Lower half of a hollow character head that a small robot carries at its wrist. Datum: in the plane of the face opening's rim, midway across and 34.5 mm above the head's underside; x across, y up, z forward.

1. A hood with 2 mm walls forms the head above y = -1: radius 45 about (0, -5), 62 mm deep, back edge rounded by 12. The halves must read as one form.
2. Neck: meets the underside at y = -34.5, z = -43, and takes two 2.9 mm tapping screws at x = ±6, driven from inside.
3. Face panel: 2 mm thick, 87.2 mm wide, glued in; its lower corners have radius 10.6 about (±32.5, -22.5).
4. Ear screws, 2.9 mm tapping, come through the hood from each side at y = 5, z = -29, tipped 5 degrees.
5. A 2.4 mm lead leaves through the underside.
6. The head weighs 0.1 kg, and wrist motion puts about 3 N on the neck.
7. 200 a year.

The head counts against the robot's payload, so the shell is thin: 2 mm of PETG, printed on its back with the face opening upward. The rounded back edge needs support, and so do the tongues, which reach 11 mm past the seam with nothing under them. At 200 a year a mould for this shape would not pay.

Its outline continues the hood's 45 mm radius and runs into 12 mm lower corners. At the face the wall steps back 2.6 mm, so the 2 mm panel lies 0.6 mm behind the rim, on a ledge 0.8 mm wide that takes the glue.

Under the neck screws the floor is thickened to 3.5 mm, as all the head's load passes there.

Two tongues rise from the side walls into the hood, 0.3 mm clear of its inside. Their 2.3 mm holes take the ear screws, so the same two screws hold ears and hood, and the hood needs none of its own. A 4 mm hole in the floor lets the lead out.

The model, in build123d:

```python
"""Head shell, drawn from the brief's datum. As y is up, BACK points up here and FRONT down."""

import math
from collections import namedtuple
from build123d import *

CLEAR = {1.6: 1.8, 2: 2.4, 2.5: 2.9, 3: 3.4, 4: 4.5, 5: 5.5, 6: 6.6}
DRILL_POINT, REAM_STOCK, REAM_STOP = 0.18, 0.2, 0.6  # a 140 degree point, in diameters; what a reamer takes, and how far the drill goes past it
RIGHT = (1, 0, 0)
LEFT = (-1, 0, 0)
BACK = (0, 1, 0)
FRONT = (0, -1, 0)
Drilled = namedtuple("Drilled", "at d depth tap thread sink ream flat through", defaults=(0, 0, 0, False, False, True))


def facing(way, x=0, y=0, z=0):
    """A place whose z points that way; its own x lies along y if that way is RIGHT or LEFT, else along x."""
    return Location(Plane((x, y, z), x_dir=BACK if way in (RIGHT, LEFT) else RIGHT, z_dir=way))


def tangents(circles, inset=0):
    """For each circle (x, y, r) of an outline: centre, radius, the normal at which the outline meets it, and its turn."""
    ways = []
    for (x0, y0, r0), (x1, y1, r1) in zip(circles, circles[1:] + circles[:1]):
        ways.append(math.atan2(y1 - y0, x1 - x0) - math.acos((r0 - r1) / math.hypot(x1 - x0, y1 - y0)))
    arcs = []
    for (x, y, r), a, b in zip(circles, ways[-1:] + ways, ways):
        turn = (b - a) % math.tau if r > 0 else -((a - b) % math.tau)
        short = max(0.4 + inset - r, 0) if r > 0 < inset else 0  # a corner that the inset would swallow keeps a small radius
        back = short and short / math.cos(turn / 2)
        arcs.append((x - back * math.cos(a + turn / 2), y - back * math.sin(a + turn / 2), r - inset + short, a, turn))
    return arcs


def outline(circles, inset=0):
    """The wire that a belt takes anticlockwise round circles (x, y, r); a negative r bends it inward."""
    arcs = [[(x + r * math.cos(a + turn * f), y + r * math.sin(a + turn * f), 0) for f in (0, 0.5, 1)] for x, y, r, a, turn in tangents(circles, inset)]
    return Wire([e for arc, following in zip(arcs, arcs[1:] + arcs[:1]) for e in (Edge.make_three_point_arc(*arc), Edge.make_line(arc[2], following[0]))])


def prism(circles, z0, z1, inset=0, plane=Plane.XY):
    return Solid.extrude(Face(plane.offset(z0) * outline(circles, inset)), plane.z_dir * (z1 - z0))


def block(x0, x1, y0, y1, z0, z1):
    return Solid.make_box(abs(x1 - x0), abs(y1 - y0), abs(z1 - z0), Plane((min(x0, x1), min(y0, y1), min(z0, z1))))


def chamfered(profile):
    """A lathe profile of corners (d, z) or (d, z, chamfer), as points (r, z)."""
    corners, points = [Vector(p[0] / 2, p[1]) for p in profile], []
    for k, p in enumerate(profile):
        beside = (corners[k - 1], corners[(k + 1) % len(profile)])
        points += [corners[k] + (q - corners[k]).normalized() * p[2] for q in beside] if len(p) > 2 else [corners[k]]
    return [(p.X, p.Y) for p in points]


def turned(profile, place=Location()):
    section = Face(Wire.make_polygon([(r, 0, z) for r, z in chamfered(profile)]))
    return Solid.revolve(section, 360, Axis.Z).moved(place)


def cut(*shapes):
    add(list(shapes), mode=Mode.SUBTRACT)


def passing(places, m, depth):
    return [Drilled(p, CLEAR[m], depth) for p in places]


def plain(places, d, depth):
    return [Drilled(p, d, depth) for p in places]


def drill_size(h):
    return round(h.d - REAM_STOCK, 1) if h.ream else h.d


def drill(holes):
    """Cuts holes into the piece that is being built; each place is a mouth and points out of the metal."""
    tools = []
    for h in holes:
        mouth = h.sink or h.tap or h.d
        side = [(0, 0.6), (mouth, 0.6)]
        side += [(mouth, 0), (h.d, (h.d - mouth) / 2)] if h.sink else []
        if h.tap:
            side += [(h.tap, -h.thread - 0.3), (0, -h.thread - 0.3)] if h.through else [(h.tap, -h.thread), (h.d, -h.thread)]
        if not h.through:
            d, depth = drill_size(h), h.depth + REAM_STOP * h.ream
            side += [(h.d, -h.depth), (d, -h.depth)] * h.ream + [(d, -depth), (0, -depth - (0 if h.flat else DRILL_POINT * d))]
        elif not h.tap:
            side += [(h.d, -h.depth - 0.3), (0, -h.depth - 0.3)]
        tools.append(turned(side, h.at))
    cut(*tools)


HEAD_FRONT = [(-32.5, -22.5, 12), (32.5, -22.5, 12), (0, -5, 45)]
HEAD_DEEP, HEAD_BACK_EDGE, HEAD_WALL, HOOD_EDGE = 62, 12, 2, -1
FACE_THICK, FACE_SUNK, FACE_LEDGE = 2, 0.6, 1
EAR_AT = (5, -29)
EAR_OUT = 47.5
EAR_LEAN = 5
NECK_AT = -43
HEAD_SCREWS = [facing(BACK, s * 6, HEAD_FRONT[0][1] - HEAD_FRONT[0][2] + HEAD_WALL + 1.5, NECK_AT) for s in (1, -1)]
EYE_LEAD = facing(FRONT, -1, HEAD_FRONT[0][1] - HEAD_FRONT[0][2], -17)
EAR_PLACES = [facing(way, way[0] * EAR_OUT, *EAR_AT) * Rot(0, EAR_LEAN, 0) for way in (RIGHT, LEFT)]


def head_skin(wall):
    with BuildPart() as skin:
        add(prism(HEAD_FRONT, wall - HEAD_DEEP, wall, wall))
        fillet(skin.faces().sort_by(Axis.Z)[0].edges(), HEAD_BACK_EDGE - wall)
    return skin.part


def head_cup():
    with BuildPart() as cup:
        add(head_skin(0))
        cut(head_skin(HEAD_WALL), prism(HEAD_FRONT, -FACE_SUNK - FACE_THICK, 0, HEAD_WALL - FACE_LEDGE + 0.2))
    return cup.part


def ear_tab(place):
    """The shell's tongue inside the hood, which takes an ear's screw."""
    x = math.copysign(1, place.position.X)
    return block(x * 36, x * 50, -12, EAR_AT[0] + 5, 1 - HEAD_DEEP, EAR_AT[1] + 6)


with BuildPart() as shell:
    add(head_cup() & block(-60, 60, -60, HOOD_EDGE - 0.15, -70, 5))
    for place in EAR_PLACES:
        add((ear_tab(place) & head_skin(HEAD_WALL + 0.3)) + (ear_tab(place) & head_skin(1) & block(-60, 60, -20, HOOD_EDGE - 0.15, -70, 0)))
    add(block(-11, 11, HEAD_SCREWS[0].position.Y - 2, HEAD_SCREWS[0].position.Y, 1 - HEAD_DEEP, NECK_AT + 6) & head_skin(1))
    drill(passing(HEAD_SCREWS, 3, HEAD_WALL + 1.5) + plain([EYE_LEAD], 4, HEAD_WALL) + plain(EAR_PLACES, 2.3, 13))

result = shell.part
```
